This air-driven piece bends one joint of a wearer's finger by up to 70 degrees: it lies on the back of the finger between two rigid blocks whose faces are 15.3 mm apart when the finger is straight, with its axis 9 mm above the cloth and 19.5 mm above the joint. Each block is cemented to a shoe, a 1 mm plate sewn to the cloth; in four of the bellows' eight places on the glove, a shoe reaches 2 mm out under the folds at one end or both. At 100 kPa it should give at least 0.2 N m with the finger straight, and it must also pull back at -60 kPa and survive 150 kPa. Each end passes through a 1.4 mm block wall with an 8.1 mm seat, open to one side through a 7.3 mm throat, and fits over a 7.9 mm spigot with two 8.7 mm barbs, 1.6 and 4.4 mm from its root, which is 8.4 mm behind the block's face. The aim is 200,000 strokes, and 240,000 pieces are needed a year.

The torque fixes the diameter. With 16 mm outside, 9 mm at the roots and a 0.42 mm wall, the mean is 12.1 mm; 100 kPa then gives 11.5 N, or 0.22 N m on the 19.5 mm lever. It also clears the cloth by 1 mm, but where a plain 1 mm shoe reaches under the end folds nothing is left: they touch it, and could wear through on its edge. So I ask the shoe's designer to recess the 2 mm that reach out from the block by 0.4 mm, over the middle 8 mm of the shoe's width. That leaves the shoe 0.6 mm thick there, and the folds 0.4 mm clear of it with the finger straight; at the recess's sides, 4 mm from the middle, the round folds clear the full thickness by 0.9 mm. The bellows keeps its 16 mm, and with it the torque.

At 70 degrees the axis must grow by about 24 mm, from only 15.3 mm. Ten folds share that at 2.4 mm each. Plain LDPE would yield, so I specify an olefin elastomer grade, a low-density ethylene copolymer of 80 Shore A. Fatigue life has to be tested.

It is blow moulded between plates that close on the hot bulges and fold them. Each neck is 8 mm outside, with a seat for the block's wall, a 10.2 mm bead behind it that takes the second barb, and a straight cuff that seals on the first. The necks are blown wider than the parison, so no pinch line crosses the seal.

The part in CadQuery (millimetres):

```python
"""Short bellows."""

import math
import cadquery as cq

BELLOWS_D, BELLOWS_ROOT, CREST_R, ROOT_R = 16, 9, 0.6, 0.17
BELLOWS_WALL = 0.42
SHORT = (10, 15.3)
SEAT_D, SEAT_L, BEAD_D, BEAD_END, NECK_L = 8, 1.7, 10.2, 4.9, 8.4


def gap(section):
    """The length of a section's folds, between two blocks."""
    return section[1]


def crests(section):
    """Where each fold's crest lies along a section."""
    folds, length = section
    return [(k / (folds - 1) - 0.5) * (length - 2 * CREST_R) for k in range(folds)]


def neck_line(inside):
    """A neck's wall from the end fold outward: straights of two points and arcs of three."""
    neck, top = (d / 2 - BELLOWS_WALL * inside for d in (SEAT_D, BEAD_D))
    start, end = SEAT_L + 0.2 * inside, BEAD_END - 0.2 * inside
    return [[(0, neck), (start, neck)], [(start, neck), ((start + end) / 2, top), (end, neck)], [(end, neck), (NECK_L, neck)]]


def bellows_line(section, inside=False):
    """The wall's outer or inner line from the -X neck to the +X neck."""
    xs, end = crests(section), gap(section) / 2
    pitch, crest, root = xs[1] - xs[0], BELLOWS_D / 2 - CREST_R, BELLOWS_ROOT / 2 + ROOT_R
    crest_r, root_r = CREST_R - BELLOWS_WALL * inside, ROOT_R + BELLOWS_WALL * inside
    flank = math.atan2(pitch / 2, root - crest) - math.acos((crest_r + root_r) / math.hypot(pitch / 2, root - crest))
    arc = lambda x, r, radius, *angles: [(x + radius * math.sin(a), r + radius * math.cos(a)) for a in angles]
    arcs = []
    for x in xs:
        arcs.append(arc(x, crest, crest_r, -flank if x > xs[0] else -math.pi / 2, 0, flank if x < xs[-1] else math.pi / 2))
        arcs.append(arc(x + pitch / 2, root, -root_r, flank, 0, -flank))
    arcs.pop()
    neck = [[(end + x, r) for x, r in piece] for piece in neck_line(inside)]
    shoulder = [arcs[-1][-1], *[(end - BELLOWS_WALL, SEAT_D / 2 - BELLOWS_WALL)] * inside, neck[0][0]]
    right = [list(pair) for pair in zip(shoulder, shoulder[1:])] + neck
    folded = [piece for a, b in zip(arcs, arcs[1:]) for piece in (a, [a[-1], b[0]])] + arcs[-1:]
    return [[(-x, r) for x, r in reversed(piece)] for piece in reversed(right)] + folded + right


def turned(line):
    """The solid that a line of straights and arcs gives about X, closed by a flat face at each end."""
    (start, radius), (end, _) = line[0][0], line[-1][-1]
    profile = cq.Workplane("XY").moveTo(start, 0).lineTo(start, radius)
    for piece in line:
        if len(piece) == 2:
            profile = profile.lineTo(*piece[1])
        else:
            profile = profile.threePointArc(piece[1], piece[2])
    return profile.lineTo(end, 0).close().revolve(360, (0, 0, 0), (1, 0, 0))


section = SHORT

result = turned(bellows_line(section)).cut(turned(bellows_line(section, inside=True)))
```
